Carries a combat robot's radio gear above its motors and its hand controls behind them. Datum: centre of the two supports' tops; x right, y rear.

- Supports: M4 threads at (±47, ±13), up to 0.25 mm out.
- Radio units, 57 mm wide in all, held by 4.8 mm cable ties at y = -37 and 15.
- M4 aerial at (-64, -52); M8 lamp at (55, -28); 12 mm grommet holes at (-39, -55) and (0, 64).
- The rear wall's outer face is at y = 152.5. Its opening is 68 mm wide, from 1 to 73 mm down. Within reach there: a power link (socket body 15.6 × 8.2 mm, two M3 screws 25 mm apart), an M6 toggle and an M8 charging socket. Fingers need 25 mm of depth.
- Motors end at y = 118; their end bushes, 68 mm apart, reach 123.
- The link is pulled with 50 N.

One a year.

Radio and hand controls could sit on two brackets, but one folded sheet saves a joint and keeps their wires on one piece. It is 3 mm 5052, lasered and bent once.

The deck is 138 × 106 mm and spans both supports. Its screw holes are 5 mm, to take up their error. Slots beside the radio units let the ties pass.

A tail 64 mm wide runs back over the motors and folds down between their end bushes, 2 mm clear on each side, as a panel 72 mm high. Its outer face is at y = 123. That leaves 2 mm behind it to the motors and a well 29.5 mm deep in front for fingers.

The link sits 27 mm below the panel's top, with the toggle and charging socket side by side at 60 mm, clear of its grip. Pulling it bends the tail with 50 N × 25.5 mm = 1.3 N m. At the grommet hole, the weakest section, that is about 16 MPa, a tenth of 5052-H32's yield, so 3 mm is strong enough without ribs. It is stiff enough too: over the 108.5 mm from the rear screws the tail tilts by 1275 × 108.5 / (70 000 × 144) = 0.014 rad, which moves the link about 0.4 mm to the rear, and its end rises by 1275 × 108.5² / (2 × 70 000 × 144) = 0.74 mm. Both lead away from the motors.

CAD program (CadQuery, mm):

```python
"""Bridge."""

import cadquery as cq

OPENING_IN = 61
NOTCH_DEPTH = 12
BRACKET_X = 64
BRACKET_T = 4
BRIDGE_SCREW_X = 47
BRIDGE_SCREW_Y = 13
XT60_L = 15.6
XT60_W = 8.2
BRIDGE_T, BRIDGE_BEND, BRIDGE_FRONT, BRIDGE_REAR, BRIDGE_CORNER = 3, 3, -66, 40, 4
PANEL_W, PANEL_H, PANEL_Y, GROMMETS = 64, 72, 123, [(-39, -55), (0, 64)]
LINK_AT, TOGGLE_AT, JACK_AT = (0, 27), (-12, 60), (15, 60)  # across the panel, and down from its top
JACK_D = 8
GROMMET_HOLE = 12
LINK_SCREWS = 25
LAMP_Y = -28
LAMP_D = 8
TOGGLE_D = 6
RADIO_W = 57
RX_PACK_Y = -37
RECEIVER_Y = 15
TIE_W = 4.8
AERIAL_AT = (-64, -52)
CLEAR = {3: 3.4, 4: 4.5, 5: 5.5, 6: 6.6}
WIDE = {4: 5, 6: 7}  # clearance where a pattern crosses bends or welds
NOTCH_X = OPENING_IN - NOTCH_DEPTH / 2
BRACKET_FACE = BRACKET_X + BRACKET_T


def corners(x, y):
    return [(sx * x, sy * y) for sx in (-1, 1) for sy in (-1, 1)]


BRIDGE_SCREWS = corners(BRIDGE_SCREW_X, BRIDGE_SCREW_Y)
LINK_BOLTS = [(LINK_AT[0], LINK_AT[1] + s * LINK_SCREWS / 2) for s in (-1, 1)]
LAMP_AT = (NOTCH_X, LAMP_Y)
TIE_YS = (RX_PACK_Y, RECEIVER_Y)


def bridge_deck(end):
    """The bridge's deck with its holes, and its tail as far as end."""
    holes = [(WIDE[4], BRIDGE_SCREWS), (CLEAR[4], [AERIAL_AT]), (GROMMET_HOLE, GROMMETS), (LAMP_D + 0.2, [LAMP_AT])]
    tail = cq.Workplane("XY").center(0, end / 2).rect(PANEL_W, end).extrude(BRIDGE_T)
    deck = (
        cq.Workplane("XY")
        .center(0, (BRIDGE_FRONT + BRIDGE_REAR) / 2)
        .rect(2 * BRACKET_FACE + 2, BRIDGE_REAR - BRIDGE_FRONT)
        .extrude(BRIDGE_T)
        .edges("|Z")
        .fillet(BRIDGE_CORNER)
        .union(tail)
        .edges(
            cq.selectors.BoxSelector(
                (-PANEL_W / 2 - 1, BRIDGE_REAR - 1, -1),
                (PANEL_W / 2 + 1, BRIDGE_REAR + 1, BRIDGE_T + 1),
            )
        )
        .fillet(BRIDGE_CORNER)
    )
    for d, places in holes:
        deck = deck.cut(cq.Workplane("XY").pushPoints(places).circle(d / 2).extrude(BRIDGE_T))
    ties = (
        cq.Workplane("XY")
        .pushPoints([(s * (RADIO_W + BRIDGE_T) / 2, y) for s in (-1, 1) for y in TIE_YS])
        .rect(BRIDGE_T, TIE_W + 2)
        .extrude(BRIDGE_T)
        .edges("|Z")
        .fillet(0.5)
    )
    return deck.cut(ties)


def panel_holes():
    """X across the panel, Y down from its top."""
    plane = cq.Plane(origin=(0, PANEL_Y, BRIDGE_T), xDir=(1, 0, 0), normal=(0, 1, 0))
    holes = (
        cq.Workplane(plane)
        .center(*LINK_AT)
        .rect(XT60_W + 0.8, XT60_L + 0.8)
        .extrude(-BRIDGE_T)
        .edges("|Y")
        .fillet(0.5)
    )
    for d, places in ((CLEAR[3], LINK_BOLTS), (TOGGLE_D + 0.2, [TOGGLE_AT]), (JACK_D + 0.2, [JACK_AT])):
        holes = holes.union(cq.Workplane(plane).pushPoints(places).circle(d / 2).extrude(-BRIDGE_T))
    return holes


bend_y = PANEL_Y - BRIDGE_T - BRIDGE_BEND
panel = (
    cq.Workplane("YZ")
    .moveTo(PANEL_Y - 3 * BRIDGE_T, BRIDGE_T)
    .lineTo(bend_y, BRIDGE_T)
    .tangentArcPoint((PANEL_Y, -BRIDGE_BEND), relative=False)
    .lineTo(PANEL_Y, BRIDGE_T - PANEL_H)
    .lineTo(PANEL_Y - BRIDGE_T, BRIDGE_T - PANEL_H)
    .lineTo(PANEL_Y - BRIDGE_T, -BRIDGE_BEND)
    .tangentArcPoint((bend_y, 0), relative=False)
    .lineTo(PANEL_Y - 3 * BRIDGE_T, 0)
    .close()
    .extrude(PANEL_W / 2, both=True)
)

result = bridge_deck(bend_y).union(panel).cut(panel_holes())
```
